Two equal rams raise the mast's first moving stage by 2,500 mm, and this is the rod of one of them. It is a plunger: the oil pushes on the rod's own section. Laden, each rod pushes 46.5 kN. Working pressure may not pass 200 bar; the relief valve opens at 230.

The barrel's bore is 66 mm, and it is held sideways near its mouth. Gland and piston will be cut to your diameter. Along the axis, from the floor of the piston's socket:
- the socket is 30 mm deep; its 10 mm floor has a 17.5 mm hole
- at 2,625 mm lies the underside of the stage's head plate, 38 mm thick, with a 17.5 mm hole

The gland with its lip seal is slid over the top end. At the top of the stroke the piston stops against the gland. 400 a year.

Pressure sets the diameter. At 50 mm the rod would need 237 bar for 46.5 kN; at 56 mm it needs 189. That leaves 5 mm all round in the barrel for oil and piston.

Then buckling: at 230 bar the rod pushes 56.6 kN. Taken as pinned at both ends over its full 2,625 mm, a 56 mm bar buckles at about 145 kN, 2.6 times as much.

Hardened shaft steel, turned to length, ground and chromed, gives the seal a hard, smooth track. The bar stays plain over its length, so thrust passes through its two flat ends. Each end has an M16 thread 36 mm deep. The upper one only keeps the head plate in place. The lower one keeps the piston on, and when the piston stops against the gland it also holds the rod back against the oil: at most 56.6 kN, or 361 MPa on the screw's 157 mm². A class 10.9 screw, which yields above 900 MPa, bears that. The top end tapers at 30° over 4 mm, down to 51.4 mm, so that the seal's lip rides up without being cut.

The part in CadQuery (millimetres):

```python
"""Main rod."""

import math
import cadquery as cq

PITCH = {3: 0.5, 4: 0.7, 6: 1, 8: 1.25, 10: 1.5, 12: 1.75, 16: 2, 18: 1.5, 20: 2.5, 22: 1.5, 27: 2}  # ISO 261; M18 and M22 are ISO 9974 oil ports
MIDDLE_TOP = 3595
SHELF_TOP = 870
SMALL_RAM = (56, 66, 76, 70)
ROD_LEAD = (4, 30)
BASE_H = 50
BASE_SPIGOT = 10
PISTON_H = 40

ROD_Z = BASE_H + BASE_SPIGOT + PISTON_H


def turned(*profile):
    """A revolve about z through (diameter, height) points."""
    return cq.Workplane("XZ").polyline([(d / 2, z) for d, z in profile]).close().revolve(360, (0, 0, 0), (0, 1, 0))


def tap(d, depth):
    """The cutter of a blind tapped hole that goes down from the origin."""
    core, drilled = math.ceil(10 * (d - PITCH[d]) - 0.1) / 10, depth + 3 * PITCH[d]
    return turned((0, 1), (d, 1), (d, -depth), (core, -depth), (core, -drilled), (0, -drilled - 0.3 * core))


size = SMALL_RAM
closed = MIDDLE_TOP - SHELF_TOP

length, (lead, angle) = closed - ROD_Z, ROD_LEAD
rod = turned((0, 0), (size[0], 0), (size[0], length - lead), (size[0] - 2 * lead * math.tan(math.radians(angle)), length), (0, length))  # ISO 5597 lead-in
thread = tap(16, 36)
rod = rod.cut(thread.translate((0, 0, length))).cut(thread.rotate((0, 0, 0), (1, 0, 0), 180))

result = rod
```
